Culture gas has to leave as fine bubbles under the stirrer of our bioreactor. Design the piece that spreads it: 3.5 L/min, from a supply limited to 0.5 bar. Running gas must clear it of liquid.

Measure from the impeller's vertical axis and from the centreline of the gas pipe. This pipe, 8 mm outside and 6 mm inside, arrives horizontally and passes the axis line 7 mm to one side. Its end is hollowed to fit the side of an 8 mm tube, whose centreline crosses it 23.2 mm before the axis. Stoppers are available for open ends of 8 mm tube, with a 5.9 mm spigot.

The impeller is 48 mm across, and its blades come down to 11 mm above the pipe's centreline. Probes leave a circle of 41 mm radius free. The glass is 24 mm or more below.

It works in culture at 37 °C and is steamed at 121 °C. 200 a year.

One 8 × 1 mm tube of 316L, bent into a U, spreads the gas along two arms. It needs only two bends and two stoppers.

The arms are 38 mm apart and reach 44 mm from the back's centreline. The bends have a 12 mm radius, 1.5 diameters, and leave 14 mm of straight back for the pipe's joint. A 5 mm inlet hole lies inside the pipe's 6 mm bore, away from the weld.

Each arm has six 0.5 mm holes, 5 mm apart, starting 3 mm past the bend. Because the pipe passes beside the axis, one row lies 12 to 21 mm from it, under the impeller. The other lies 26 to 31 mm out, 2 to 7 mm beyond the blades' edge.

All holes face down, so gas pushes the liquid out through them. Twelve holes have 2.36 mm², and 58,300 mm³/s passes at 25 m/s. That costs about 0.01 bar.

The tube's top is 4 mm above the centreline, 7 mm below the lowest blades.

The part in FreeCAD (millimetres):

```python
"""Sparger fork. The origin is where the gas pipe's centreline crosses that of the back; z is up, and the impeller's axis stands at x = 23.2, y = 7."""

import FreeCAD as App
import Part
from FreeCAD import Vector

M14_TUBE = 8
TUBE_WALL = 1
SPARGER_BEND = 12
FORK_W, FORK_L, FORK_INLET = 38, 44, 5
JET_D, JETS = 0.5, range(15, 41, 5)  # underneath, so that the gas blows the fork empty; they pass 20 L a minute at 0.3 bar
OUTWARD = Vector(1, 0, 0)


def piped(d):
    """Rod along the line of the fork."""
    y = FORK_W / 2 - SPARGER_BEND
    back = Part.makeCylinder(d / 2, 2 * y, Vector(0, -y, 0), Vector(0, 1, 0))
    disc = Part.Face(Part.Wire(Part.makeCircle(d / 2, Vector(0, y, 0), Vector(0, 1, 0))))
    bend = disc.revolve(Vector(SPARGER_BEND, y, 0), Vector(0, 0, -1), 90)
    tine = Part.makeCylinder(d / 2, FORK_L - SPARGER_BEND, Vector(SPARGER_BEND, FORK_W / 2, 0), OUTWARD)
    others = [s.mirror(Vector(0, 0, 0), Vector(0, 1, 0)) for s in (bend, tine)]
    return back.multiFuse([bend, tine] + others).removeSplitter()


JET_PLACES = [Vector(x, side * FORK_W / 2, -M14_TUBE / 2 - TUBE_WALL) for side in (-1, 1) for x in JETS]

fork = piped(M14_TUBE).cut(piped(M14_TUBE - 2 * TUBE_WALL))
inlet = Part.makeCylinder(FORK_INLET / 2, M14_TUBE, Vector(-M14_TUBE, 0, 0), OUTWARD)
jets = [Part.makeCylinder(JET_D / 2, 3 * TUBE_WALL, place) for place in JET_PLACES]
fork = fork.cut([inlet] + jets)

result = fork.removeSplitter()
Part.show(result)
```
